A square frame hangs on ropes at its corners and carries a camera head. This part is one of its four sides; all four are interchangeable, so 80 are needed a year. Heights count from its underside, lengths from its middle, widths from its inner face.

- Corner plates, 10 mm thick, lie flush with the underside from 124 mm outward. Upright M5 bolts at 134 and 152 mm, 9 mm from the inner face.
- Cross beams butt on the inner face at ±72 mm: M4 threads at heights 6 and 18 mm, a 3 mm dowel at 12 mm.
- A bow handle below has M4 threads at ±32 mm, 9 mm from the inner face; its screws come from above.
- A sheet floor rests on top, at 24 mm.
- A cover's skirt passes 19.3 mm from the inner face. The neighbouring sides begin 164 mm from the middle.
- Pull along the part: 1.8 kN, at the corner plates' mid-thickness.
- Mass counts; it flies.

The pull is small for a 24 mm high bar, so the work lies in removing metal and keeping it where screws pass. I mill the rail from 6061-T6 bar, 324 x 18 x 24 mm.

Nine upright windows of 14 x 11 mm leave side walls of 3.5 mm. They take out about 84 g. Their spacing keeps solid metal at 32 and 72 mm, where the handle and beam screws pass.

The weakest section is at the inner bolt above a corner plate, (18 - 5.5) x 14 = 175 mm². The pull passes 12 mm below its middle: 10 MPa plus 53 MPa of bending, far below this alloy's yield.

The ends are rebated by 10 mm for the corner plates. The beam screws' heads sit in 5 mm counterbores, because the skirt passes only 1.3 mm outside the rail. Every rail gets every hole, so there is one part to make and stock.

CAD program (build123d, mm):

```python
"""Rail. x runs from its middle, z up from its underside, and y outward from its mid-width: the inner face is at y = -9.

RAIL_Z and BEAM_SCREWS_Z count from a level 8 mm above the underside.
"""

from build123d import *

CLEAR = {2.5: 2.9, 3: 3.4, 4: 4.5, 5: 5.5, 6: 6.6}
COUNTERBORE = {3: 6.5, 4: 7.5, 5: 10}
DOWEL = 3
RAIL_L = 324
RAIL_W = 18
RAIL_H = 24
RAIL_Z = -8
RAIL_WINDOWS, RAIL_WINDOW = (0, 18, 50, 92, 110), (14, 11, 3.5)
CORNER_T, CORNER_FROM, CORNER_BOLTS = 10, 124, (134, 152)
BEAM_AT = 72
BEAM_SCREWS_Z = (-2, 10)
HANDLE_SPAN = 64
UP = (0, 0, 1)
PY = (0, 1, 0)
HANGING = (Align.CENTER, Align.CENTER, Align.MAX)
BOTH = (1, -1)


def facing(way, points):
    """Places at the points, each with its z along way: out of the face that a hole or screw enters."""
    return [Location(Plane(p, z_dir=way)) for p in points]


def drilled(places, d, depth):
    with Locations(*places):
        Cylinder(d / 2, depth, align=HANGING, mode=Mode.SUBTRACT)


def counterbored(places, d, depth, head):
    drilled(places, CLEAR[d], depth)
    drilled(places, COUNTERBORE[d], head)


def block(xs, ys, zs, mode=Mode.ADD):
    with Locations((min(xs), min(ys), min(zs))):
        Box(abs(xs[1] - xs[0]), abs(ys[1] - ys[0]), abs(zs[1] - zs[0]), align=Align.MIN, mode=mode)


RAIL_BOLTS = [(s * x, 0) for s in BOTH for x in CORNER_BOLTS]
RAIL_BEAM_HOLES = facing(PY, [(s * BEAM_AT, RAIL_W / 2, z - RAIL_Z) for s in BOTH for z in BEAM_SCREWS_Z])
RAIL_DOWEL_HOLES = facing(PY, [(s * BEAM_AT, RAIL_W / 2, RAIL_H / 2) for s in BOTH])
RAIL_HANDLE_HOLES = facing(UP, [(s * HANDLE_SPAN / 2, 0, RAIL_H) for s in BOTH])

with BuildPart() as rail:
    with BuildSketch():
        Rectangle(RAIL_L, RAIL_W)
        with Locations(*{(s * x, 0) for s in BOTH for x in RAIL_WINDOWS}):
            RectangleRounded(*RAIL_WINDOW, mode=Mode.SUBTRACT)
    extrude(amount=RAIL_H)
    for s in BOTH:  # rebates for the corner plates
        block((s * CORNER_FROM, s * RAIL_L), (-RAIL_W, RAIL_W), (0, CORNER_T), Mode.SUBTRACT)
    drilled(facing(UP, [(*p, RAIL_H) for p in RAIL_BOLTS]), CLEAR[5], RAIL_H)
    counterbored(RAIL_BEAM_HOLES, 4, RAIL_W, 5)
    drilled(RAIL_DOWEL_HOLES, DOWEL + 0.1, RAIL_W)
    counterbored(RAIL_HANDLE_HOLES, 4, RAIL_H, 5)

result = rail.part
```
